Design the lid of a cable channel in the underside of a robot's wheel arm. It keeps the motor's lead and its inline plug in place, and comes off when a wheel is changed. Distances run from the arm's pivot towards the rear axle.

- Arm: flat underside, 27 mm wide.
- Channel: 9 mm wide, from 3 to 169 mm; it widens to 13 mm for the plug between 112 and 150 mm.
- Clamp blocks cover the channel up to 23 mm and from 154 mm on.
- The arm has two M3 threads: at 146 mm, 10 mm left of the centreline, and at 31 mm, 10 mm right of it.
- Stones and kerb edges strike it from below; road salt and spray.
- 100 a year.

A flat plate is enough, because the arm supports it along both sides of the channel. I cut it by laser from 1.5 mm 5052, tumble off the burrs and powder-coat it against salt.

It is 127 mm long, from 25 to 152 mm, which leaves 2 mm to each clamp block, so either can be taken off without the other. It is as wide as the arm, 27 mm, so no ledge catches a stone. The corners have a 2 mm radius.

Two 3.4 mm holes meet the arm's threads. They lie at opposite corners, so two screws hold both ends and both sides. A thicker plate would only hang lower towards the kerb.

The part in CadQuery (millimetres):

```python
"""Arm cover. The origin is on the arm's underside, below the pivot. X points forward, so the brief's distances run along -X; Y points to the robot's left, Z up."""

import math
import cadquery as cq

AXLE_PITCH = 255
PIVOT_X = -AXLE_PITCH / 3  # nearer the middle axle, which eases the rear wheels up a kerb: 70 mm on wet paving, 100 mm on dry
ARM_W = 27
ARM_AXLES = (-PIVOT_X, -AXLE_PITCH - PIVOT_X)  # middle and rear axle, from the pivot
ARM_COVER_ENDS, ARM_COVER_T = (18, 25), 1.5  # from the axle, to the pivot
ARM_COVER_SCREW = (6, 10)
CLEARANCE = {3: 3.4, 4: 4.5, 5: 5.5}


def from_axle(axle, distance):
    """A place along the arm, that far from an axle toward the pivot."""
    return axle - math.copysign(distance, axle)


ARM_COVERS = [sorted((from_axle(x, ARM_COVER_ENDS[0]), math.copysign(ARM_COVER_ENDS[1], x))) for x in ARM_AXLES]
ARM_COVER_HOLES = [at for start, end in ARM_COVERS for at in ((start + ARM_COVER_SCREW[0], ARM_COVER_SCREW[1]), (end - ARM_COVER_SCREW[0], -ARM_COVER_SCREW[1]))]


def channel_cover(start, end):
    return (
        cq.Workplane("XY")
        .center((start + end) / 2, 0)
        .rect(end - start, ARM_W)
        .extrude(-ARM_COVER_T)
        .edges("|Z")
        .fillet(2)
        .faces(">Z")
        .workplane(origin=(0, 0, 0))
        .pushPoints([(x, y) for x, y in ARM_COVER_HOLES if start < x < end])
        .hole(CLEARANCE[3])
    )


result = channel_cover(*ARM_COVERS[1])
```
